This closes the rear of a loading arm's turret over an upright servo, against oil mist and scale. Datum: the swing axis and the flat deck. The deck is machined to 48 ahead; from there to the collar it is as cast, 0.5 lower in the middle and 1.5 lower at 58 to each side. The servo is 100 square and 170 high, 75 behind the axis. M6 threads lie 67 to each side, 30 ahead and 116 behind. In front stands the turret's open collar, 112 wide and about 245 high, its top rising forward at 17°; its face is 64 ahead at the deck and leans back 1°. An 8 x 8 sponge strip seals there. A conduit elbow, with a 32 spigot and two M5 screws 60 apart, turned 22°, joins the right side 5 behind the axis and 47 up. Its leads, up to 6.5 thick, stay in place when the cover comes off. A rating plate has M3 screws at 41 x 14. 200 a year.

At 200 a year a deep, closed shape with bosses suits a sand casting over one core. A356 keeps it light enough to lift off by hand. Walls are 5, with 1° of draft; 120 wide at the deck, it leaves 5 mm beside the servo there and at least 2 at its top. The roof rises forward at 17° to run on into the collar.

The front edge stops 2 short of the collar. Inside it, a cast land leaves 5.3 for the strip, which squeezes it by a third.

Screw bosses stand outside the walls, 61 high in front and 16 behind, so a long key reaches every screw from above. The elbow's hole opens into an 8 mm slit down to the rim. The leads pass through it one by one, and the hood lifts off without unplugging them. Rim, hole and slit are machined; a plate under the elbow covers the slit. Rim and plate are bedded in flange sealant, which also fills the 1.5 under the last 14 of each side, where the deck is as cast.

The part in FreeCAD (millimetres):

```python
"""Hood. Z is the swing axis, x points forward and y to the left; the deck lies at z = 205."""

import math
import FreeCAD as App
import Part
from FreeCAD import Vector

SHOULDER_UP = 390
LONG_DRAFT = 1
STOCK = 3  # machining stock on castings
BLEND = 3  # inside corners of castings
CLEAR = {3: 3.4, 4: 4.5, 5: 5.5, 6: 6.6, 8: 9, 10: 11}
UP = Vector(0, 0, 1)
LEFT = Vector(0, 1, 0)


def polar(radius, angle):
    return radius * math.cos(math.radians(angle)), radius * math.sin(math.radians(angle))


def level(z):
    return App.Placement(Vector(0, 0, z), App.Rotation())


def facing(at, out, x_dir):
    return App.Placement(at, App.Rotation(x_dir, out.cross(x_dir), out, "ZXY"))


def slope(angle):
    return math.tan(math.radians(angle))


SKIRT = 300
SKIRT_TOP = 205
HOOD_BACK, HOOD_FRONT, HOOD_HALF, HOOD_WALL, HOOD_CORNER, HOOD_EDGE = -140, 62, 60, 5, 22, 15
HOOD_BACK_TOP, HOOD_SLOPE, HOOD_GAP = 391, 17, 2
HOOD_SEAL = 8
HOOD_SEAL_ROOM = 5.3
HOOD_SEAL_INSET = 5.5
HOOD_SEAL_CORNER = 20
HOOD_LAND = 5
SEAM = facing(Vector(HOOD_FRONT + HOOD_GAP, 0, SKIRT_TOP), Vector(1, 0, slope(LONG_DRAFT)), LEFT)
HOOD_BOSSES, HOOD_BOSS_R = [(30, 61), (-116, 16)], 10  # x and height of each pair
HOOD_BOSS_ASIDE = 67
HOOD_BOSS_HEAD = (13, 1)  # counterbore: diameter, depth
ELBOW_SPIGOT = 32
ELBOW_SCREWS = 60
HOOD_ELBOW_AT = (-5, 252)
HOOD_ELBOW_RISE = 22
HOOD_SLIT = 8  # from the port to the rim: the hood lifts off its leads
NAME_PLATE_AT = (-62, 290)
NAME_PLATE_SCREWS = (41, 14)


def hood_wall(x, z, side):
    """A frame on the hood's drafted side; side is 1 on the left and -1 on the right."""
    at = Vector(x, side * (HOOD_HALF - (z - SKIRT_TOP) * slope(LONG_DRAFT)), z)
    return facing(at, Vector(0, side, slope(LONG_DRAFT)), Vector(1, 0, 0))


PORT_PLATE_PLACE = hood_wall(*HOOD_ELBOW_AT, -1)
HOOD_PLATE = hood_wall(*NAME_PLATE_AT, 1)


def belt(circles, z, inset=0):
    """The outline that runs anticlockwise round equal circles (x, y, r) like a belt."""
    wheels = [(Vector(x, y, z), r - inset) for x, y, r in circles]
    pairs = list(zip(wheels, wheels[1:] + wheels[:1]))
    normals = [math.degrees(math.atan2(b.y - a.y, b.x - a.x)) - 90 for (a, ra), (b, rb) in pairs]
    edges = []
    for k, ((a, ra), (b, rb)) in enumerate(pairs):
        turn = (normals[k] - normals[k - 1]) % 360
        edges.append(Part.makeCircle(ra, a, UP, normals[k - 1], normals[k - 1] + turn))
        edges.append(Part.makeLine(a + Vector(*polar(ra, normals[k]), 0), b + Vector(*polar(rb, normals[k]), 0)))
    return Part.Wire(edges)


def corners(x0, x1, y0, y1, r):
    """The circles of a rounded rectangle."""
    return [(x0 + r, y0 + r, r), (x1 - r, y0 + r, r), (x1 - r, y1 - r, r), (x0 + r, y1 - r, r)]


def drafted(circles, top, inset=0):
    """An outline, true to size at the deck, drawn with draft from the stock under the deck up to top."""
    outlines = [belt(circles, z, inset + (z - SKIRT_TOP) * slope(LONG_DRAFT)) for z in (SKIRT_TOP - STOCK, top)]
    return Part.makeLoft(outlines, True, True)


def blend(body, other, radius=BLEND):
    """Two bodies as one, with a fillet along their seam."""
    both, skins = body.fuse(other).removeSplitter(), (body.Shells[0], other.Shells[0])
    seam = []
    for edge in both.Edges:
        first, last = edge.ParameterRange
        points = [Part.Vertex(edge.valueAt(first + t * (last - first))) for t in (0.2, 0.7)]
        if all(point.distToShape(skin)[0] < 0.01 for skin in skins for point in points):
            seam.append(edge)
    return both.makeFillet(radius, seam)


def hood_top(x):
    return HOOD_BACK_TOP + (x - HOOD_BACK) * slope(HOOD_SLOPE)


def across(points):
    """A block with corners (x, z), as wide as the skirt."""
    outline = [Vector(x, -SKIRT, z) for x, z in points]
    return Part.Face(Part.makePolygon(outline + outline[:1])).extrude(Vector(0, 2 * SKIRT, 0))


def behind_seam():
    """All that lies behind the seam between hood and turret, over the deck."""
    top = 2 * SHOULDER_UP
    return across([(-SKIRT, SKIRT_TOP - 5), (HOOD_FRONT, SKIRT_TOP - 5), (HOOD_FRONT - (top - SKIRT_TOP) * slope(LONG_DRAFT), top), (-SKIRT, top)])


def seam_arch(inset, foot, thick):
    """The hood's section at its seam, so far inside its skin, and carried so far under the deck."""
    high = hood_top(HOOD_FRONT - HOOD_SEAL) - SKIRT_TOP - inset
    wide = HOOD_HALF - inset
    narrow = wide - (high + foot) * slope(LONG_DRAFT)
    outline = [Vector(-wide, -foot, 0), Vector(wide, -foot, 0), Vector(narrow, high, 0), Vector(-narrow, high, 0)]
    arch = Part.Face(Part.makePolygon(outline + outline[:1])).extrude(Vector(0, 0, thick))
    shoulders = [e for e in arch.Edges if abs(e.CenterOfMass.y - high) < 0.01 and abs(e.CenterOfMass.z - thick / 2) < 0.01]
    return arch.makeFillet(HOOD_SEAL_CORNER - inset, shoulders)


def seam_rim(z, thick):
    """A rim that reaches as far in as the hood's seal, from so far before the collar's face."""
    rim = seam_arch(-HOOD_WALL, 2 * STOCK, thick).cut(seam_arch(HOOD_SEAL_INSET + HOOD_SEAL, 2 * STOCK, thick))
    return rim.transformed((SEAM * level(z)).toMatrix())


def hood_body(inset=0):
    body = drafted(corners(HOOD_BACK, HOOD_FRONT + 60, -HOOD_HALF, HOOD_HALF, HOOD_CORNER), 2 * SHOULDER_UP - 250, inset)
    drop = inset / math.cos(math.radians(HOOD_SLOPE))
    top = 2 * SHOULDER_UP
    body = body.cut(across([(-SKIRT, hood_top(-SKIRT) - drop), (SKIRT, hood_top(SKIRT) - drop), (SKIRT, top), (-SKIRT, top)]))
    roof = max(body.Faces, key=lambda f: f.CenterOfMass.z)
    return body.makeFillet(HOOD_EDGE - inset, roof.Edges)


def hood_form():
    form = hood_body()
    for x, high in HOOD_BOSSES:
        for y in (HOOD_BOSS_ASIDE, -HOOD_BOSS_ASIDE):
            form = blend(form, drafted([(x, y, HOOD_BOSS_R), (x, y * 0.7, HOOD_BOSS_R)], SKIRT_TOP + high))
    return form.common(behind_seam())


def hood_room():
    return hood_body(HOOD_WALL).cut(seam_rim(-HOOD_SEAL_ROOM, -HOOD_LAND))


def wall_hole(frame, x, y, d):
    """The tool for a hole through the hood's wall, at a point of a frame on its skin."""
    return Part.makeCylinder(d / 2, HOOD_WALL + 2, Vector(x, y, -HOOD_WALL - 1)).transformed(frame.toMatrix())


hood = hood_form().cut(hood_room())
hood = hood.cut(Part.makeBox(2 * SKIRT, 2 * SKIRT, 20, Vector(-SKIRT, -SKIRT, SKIRT_TOP - 20)))

slit_high = HOOD_ELBOW_AT[1] - SKIRT_TOP + 1
slit = Part.makeBox(HOOD_SLIT, slit_high, 2 * HOOD_WALL + 2, Vector(-HOOD_SLIT / 2, -slit_high, -HOOD_WALL - 1))
hood = hood.cut(slit.transformed(PORT_PLATE_PLACE.toMatrix()))

for x, high in HOOD_BOSSES:
    for y in (HOOD_BOSS_ASIDE, -HOOD_BOSS_ASIDE):
        head_d, head_depth = HOOD_BOSS_HEAD
        hood = hood.cut(Part.makeCylinder(CLEAR[6] / 2, high + 1, Vector(x, y, SKIRT_TOP - 1)))
        hood = hood.cut(Part.makeCylinder(head_d / 2, head_depth + BLEND, Vector(x, y, SKIRT_TOP + high - head_depth)))

hood = hood.cut(wall_hole(PORT_PLATE_PLACE, 0, 0, ELBOW_SPIGOT))
for angle in (90 + HOOD_ELBOW_RISE, 270 + HOOD_ELBOW_RISE):
    hood = hood.cut(wall_hole(PORT_PLATE_PLACE, *polar(ELBOW_SCREWS / 2, angle), 5))
for x, y in ((1, 1), (-1, 1), (-1, -1), (1, -1)):
    hood = hood.cut(wall_hole(HOOD_PLATE, x * NAME_PLATE_SCREWS[0] / 2, y * NAME_PLATE_SCREWS[1] / 2, 3))

result = hood
Part.show(result)
```
